A lab robot carries a Euro box on a small table above its deck. Datum: the robot's middle; x forward, y left, mm.
- Four rails, 30 wide, support the part. Their outer edges lie at x −510 and 210 and at y ±283.
- A mast, 80 x 80, rises through the corner at (−465,246). Leave it 2 of room.
- A tool rack stands against the part's rear edge, x −510, as far as y 200. Its screws let it shift by 0.5.
- M5 screws go down through the rails at (−465,−268), (165,±268), (−378,268), (195,±208), (−495,−208) and (−495,155). Nothing may stand proud, so that the top wipes clean.
- Box, 400 x 300, centred at (−52,−110), loaded with 200 N.
- Four box locators, each held by two M4 screws that reach 5 in: x −276 and 172, y −204, −172, −48 and −16.
- A 30 mm cable port at (−395,215).
- Ten a year.

Sag under the box and the locators' threads both point to the same thickness. Between the rails the plate spans 660 x 506 mm. As a simply supported plate, with the whole 200 N at its middle, it sags 0.155·200·506²/(70,000·5³) = 0.9 mm at 5 mm thickness. The box spreads its load, so the real figure is lower. The M4 screws get their full 5 mm of thread, and the M5 heads sink 3.1 mm, so the top stays flat.

I use 6061-T6, cut by laser and powder coated. The outline is the rails' 720 x 566 mm with one corner cut out, from x −423 and y 204, which leaves the mast its 2 mm. The cable port lies just beside that cut-out. Threads and countersinks are made in a jig. A chamfer mill breaks the top edge by 0.3 mm all round before coating, because hands meet it daily: left as the laser cuts it, it would be sharp, and the powder would lie thin on it.

The part in CadQuery (millimetres):

```python
"""Table plate."""

import cadquery as cq

CLEAR = {2.5: 2.9, 3: 3.4, 4: 4.5, 5: 5.5, 6: 6.6, 8: 9, 10: 11}
SUNK_HEAD = 2.24  # head diameter over thread diameter, ISO 10642
EDGE_BREAK = 0.3  # chamfer on the top edge, which hands meet
TABLE_X = (-510, 210)
TABLE_Y = 283
RAIL = 30
TABLE_T = 5
CRATE, CRATE_AT = (400, 300, 120), (-52, -110)
PROFILE = 40
RACK_END = 200
MAST_AT = (-465, 246)
DECK_PORTS = [(295, -100), (-395, 215)]  # cables pass down through the deck; only the second port also goes through this plate

PORT_D = 30

RAILS = {  # length, centre, direction
    "near": (TABLE_X[1] - TABLE_X[0], (sum(TABLE_X) / 2, RAIL / 2 - TABLE_Y), (1, 0)),
    "far": (TABLE_X[1] - MAST_AT[0] - PROFILE - 2, ((TABLE_X[1] + MAST_AT[0] + PROFILE + 2) / 2, TABLE_Y - RAIL / 2), (1, 0)),
    "front": (2 * (TABLE_Y - RAIL), (TABLE_X[1] - RAIL / 2, 0), (0, 1)),
    "rear": (TABLE_Y - RAIL + RACK_END, (TABLE_X[0] + RAIL / 2, (RACK_END + RAIL - TABLE_Y) / 2), (0, 1)),
}
TABLE_SCREWS = [
    (at[0] + k * (length / 2 - 45) * along[0], at[1] + k * (length / 2 - 45) * along[1])
    for length, at, along in RAILS.values()
    for k in (-1, 1)
]
LOCATORS = [(side, y) for side in (1, -1) for y in (-78, 78)]  # end of the crate, place along it
LOCATOR_SCREWS = [(24, -16), (24, 16)]
LOCATOR_HOLES = [
    (CRATE_AT[0] + side * (CRATE[0] / 2 + dx), CRATE_AT[1] + side * (y + dy))
    for side, y in LOCATORS
    for dx, dy in LOCATOR_SCREWS
]

x, y = MAST_AT[0] + PROFILE + 2, MAST_AT[1] - PROFILE - 2
edge = [(TABLE_X[0], -TABLE_Y), (TABLE_X[1], -TABLE_Y), (TABLE_X[1], TABLE_Y), (x, TABLE_Y), (x, y), (TABLE_X[0], y)]

plate = (
    cq.Workplane("XY")
    .polyline(edge)
    .close()
    .extrude(TABLE_T)
    .edges("|Z")
    .fillet(2)
    .faces(">Z")
    .edges()
    .chamfer(EDGE_BREAK)
)
plate = plate.faces(">Z").workplane(origin=(0, 0, 0)).pushPoints(LOCATOR_HOLES).hole(4)
plate = plate.faces(">Z").workplane(origin=(0, 0, 0)).pushPoints(DECK_PORTS[1:]).hole(PORT_D)
plate = (
    plate.faces(">Z")
    .workplane(origin=(0, 0, 0))
    .pushPoints(TABLE_SCREWS)
    .cskHole(CLEAR[5], SUNK_HEAD * 5, 90)
)

result = plate
```
